Four of these carry the battery pan of a delivery robot above its chassis, so that a sensor and its cable fit underneath.
- Below: a 2.5 mm steel chassis plate. Above: the pan's 2 mm aluminium floor, 40 mm over the plate's top face.
- Both sheets have a 6.6 mm hole on the post's axis and are fastened from their far sides with M6 x 12 screws.
- Posts stand on a 160 x 70 mm grid. The edge of the sensor's holder passes 16 mm from the axes of the front two.
- The pan and batteries weigh about 12.5 kg. Jolts in a van put up to 60 N sideways on each post's top, and 300 N along it, either way.
- 1,200 a year.

With screws coming in from both far sides, the post is simply a round bar with a thread in each end. I turn it from 14 mm 6061-T6 bar, cut to 40 mm. That is 7 mm from the axis to the face, well clear of the sensor's holder, and it leaves a broad ring round the 6.6 mm holes for the sheets to sit on.

Sideways, 60 N at 40 mm gives 2.4 N m at the foot. The section there, 14 mm with a 6 mm hole, has a modulus of about 260 mm³, so the stress is 9 MPa. The 300 N pull is small for an M6 thread.

The threads are 13 mm deep. An M6 x 12 screw reaches 9.5 mm in through the chassis and 10 mm in through the pan, so neither bottoms. With their drill points the two holes still leave about 5 mm of solid bar between them. Both ends are alike, so it can't be fitted upside down.

CAD program (FreeCAD, mm):

```python
"""Battery post."""

import math
import FreeCAD as App
import Part
from FreeCAD import Vector

PITCH = {3: 0.5, 4: 0.7, 5: 0.8, 6: 1, 8: 1.25}
DRILL_POINT = math.tan(math.radians(31))
POST_H = 40
PILLAR_D = 14
PILLAR_THREAD = 13


def under(x, y, z):
    """The place of something that is fitted from below."""
    return App.Placement(Vector(x, y, z), App.Rotation(Vector(1, 0, 0), 180))


def tapped_hole(size, depth):
    """A blind thread down from z = 0, with the core hole and drill point under it."""
    core, floor = (size - PITCH[size]) / 2, -depth - 3 * PITCH[size]
    point = core * DRILL_POINT
    hole = Part.makeCylinder(size / 2, depth, Vector(0, 0, -depth))
    drill = Part.makeCylinder(core, -depth - floor, Vector(0, 0, floor))
    tip = Part.makeCone(0, core, point, Vector(0, 0, floor - point))
    return hole.multiFuse([drill, tip]).removeSplitter()


length = POST_H

thread = tapped_hole(6, PILLAR_THREAD)
pillar = Part.makeCylinder(PILLAR_D / 2, length)
pillar = pillar.cut(thread.translated(Vector(0, 0, length)))
pillar = pillar.cut(thread.transformed(under(0, 0, 0).toMatrix()))

result = pillar
Part.show(result)
```
